This part closes the water tank of a household mist humidifier and holds its twist-in mist cap. Datum: the cap's axis, z = 0 lies 0.3 mm above the tank cup's rim, which leaves room for the joint.

- ABS cup: rim 56.0 mm wide, y from -25.0 to +20.5, corners 8.5, wall 1.5. The joint is permanent and watertight.
- Cap: an 11.4 mm tube with two opposite lugs, 3.6 wide, 1.6 thick and 15.2 across the tips, their upper faces at z = 0. Locked, they lie along x. They enter 60° anticlockwise from there, and the twist needs a stop at both ends.
- The cap's flange, 26 mm across, has its underside at z = 3.2. A silicone O-ring, 19 x 2, seals it.
- The lid above: ceiling at z = 7.9, and two ribs at x = ±20, y ±6, that end at z = 1.65.
- Air must replace 30 ml of water an hour, yet a tipped tank should not pour.
- The tank is lifted out by this part, with bare fingers.

A 1.6 mm ABS plate matches the cup's material, so the two can be welded by ultrasound. A 0.3 mm ridge with a 90° point runs all round to melt first, and a tongue 1.5 mm deep, 0.1 mm inside the cup's wall, locates the plate.

Two low rings hold the O-ring. The inner one is 19.2 mm across, so the ring is stretched on and stays put when the cap is off. Between plate and flange remain 3.2 - 1.6 = 1.6 mm, which squeezes the 2 mm cord by 20%.

The filler hole is 12 mm, with keyways 4.2 mm wide set at 60°. Stops 1.8 mm deep under the plate catch the lugs at both ends.

The vent is 0.8 mm. Surface tension holds 4 × 0.072 / (9,810 × 0.0008) = 0.037 m of water on it. A full tank upside down puts 31 mm on the vent, but one that lies on the side nearer the vent 14 + 26.5 = 40.5 mm, and on a corner still more. There a few drops may escape, until the suction in the tank holds the rest; it does not pour, since the shut cap lets no air in. A fin 14 mm long and 5.8 mm high gives the fingers a grip and ends 0.5 mm below the lid.

CAD program (CadQuery, mm):

```python
"""Tank top. Here z = 0 is the floor under the appliance, and z points up; the brief's datum lies at (0, CAP_Y, TANK_Z)."""

from math import radians, tan
import cadquery as cq

THIN = 1.6
DRAFT = 1
DECK_Z = 59.5
CAP_Y = 67
POCKET_HALF = 28.5  # tank pocket and all that lies in it
POCKET_FRONT = 41.5
POCKET_BACK = 88
POCKET_CORNER = 9
TANK_PLAY = 0.4
TANK_WALL = 1.5
TANK_Z = 54.6
TANK_TOP = TANK_Z + THIN
TANK_GRIP = (-20, 52)
FILLER_D = 12
LUG_R = 7.6
LUG_WIDE = 3.6
TWIST = 60
STOP_THICK = 2.4
VENT = (-14, 48)
VENT_D = 0.8  # so fine that it holds 37 mm of water when the tank is tipped
SEAL_BORE = 19
SEAL_CORD = 2
CEILING_Z = 62.5
DIRECTOR = 0.3  # 90 degree ridge of each ultrasonic weld; it is drawn as moulded, before it melts and the seam closes


def lean(height, angle=DRAFT):
    return abs(height) * tan(radians(angle))


def tank_slab(inset, z, height, taper=0):
    """A slab with the tank's outline, drawn up from z."""
    inset += TANK_PLAY + lean(DECK_Z - TANK_Z)
    outline = (
        cq.Sketch()
        .rect(2 * (POCKET_HALF - inset), POCKET_BACK - POCKET_FRONT - 2 * inset)
        .vertices()
        .fillet(POCKET_CORNER - inset)
    )
    return (
        cq.Workplane("XY", origin=(0, (POCKET_FRONT + POCKET_BACK) / 2, z))
        .placeSketch(outline)
        .extrude(height, taper=taper)
    )


crest = TANK_Z - DIRECTOR
inner, outer = SEAL_BORE / 2 + 0.1, SEAL_BORE / 2 + SEAL_CORD + 0.65  # the O-ring is stretched on, and stays when the cap is off

# tongue that locates the weld, and the energy director all round it
tongue = tank_slab(TANK_WALL + 0.1, TANK_Z - 1.5, 1.5).cut(tank_slab(TANK_WALL + 1.2, TANK_Z - 1.5, 1.5))
director = (
    tank_slab(TANK_WALL / 2 - DIRECTOR - 0.05, TANK_Z, DIRECTOR, 45)
    .mirror("XY", (0, 0, TANK_Z))
    .cut(tank_slab(TANK_WALL / 2 + 0.05, crest, DIRECTOR, 45))
)

seal_plane = cq.Workplane("XY", origin=(0, CAP_Y, TANK_TOP))
inner_ring = seal_plane.circle(inner).circle(inner - 1.1).extrude(1)
outer_ring = seal_plane.circle(outer + 1.1).circle(outer).extrude(1)

# filler hole with the bayonet's keyways
filler = (
    cq.Workplane("XY")
    .rect(2 * LUG_R + 2, LUG_WIDE + 0.6)
    .extrude(THIN)
    .rotate((0, 0, 0), (0, 0, 1), TWIST)
    .intersect(cq.Workplane("XY").circle(LUG_R + 0.4).extrude(THIN))
    .union(cq.Workplane("XY").circle(FILLER_D / 2).extrude(THIN))
    .translate((0, CAP_Y, TANK_Z))
)
vent = cq.Workplane("XY", origin=(*VENT, TANK_Z)).circle(VENT_D / 2).extrude(THIN)

# fin to lift the tank by
fin = (
    cq.Workplane("XY", origin=(*TANK_GRIP, TANK_TOP))
    .rect(1.4, 14)
    .extrude(CEILING_Z - 0.5 - TANK_TOP, taper=DRAFT)
)

# stops at both ends of the twist
stop_x = FILLER_D / 2 + 0.1
stop_size = (LUG_R + 1 - stop_x, STOP_THICK, 1.8)
first_stop = (
    cq.Workplane("XY")
    .box(*stop_size, centered=False)
    .translate((stop_x, -LUG_WIDE / 2 - STOP_THICK, TANK_Z - 1.8))
)
last_stop = (
    cq.Workplane("XY")
    .box(*stop_size, centered=False)
    .translate((stop_x, LUG_WIDE / 2 + 0.3, TANK_Z - 1.8))
    .rotate((0, 0, 0), (0, 0, 1), TWIST)
)

top = (
    tank_slab(0, TANK_Z, THIN)
    .union(tongue)
    .union(director)
    .union(inner_ring)
    .union(outer_ring)
    .cut(filler)
    .cut(vent)
    .union(fin)
)
for angle in (0, 180):
    for stop in (first_stop, last_stop):
        top = top.union(stop.rotate((0, 0, 0), (0, 0, 1), angle).translate((0, CAP_Y, 0)))

result = top
```
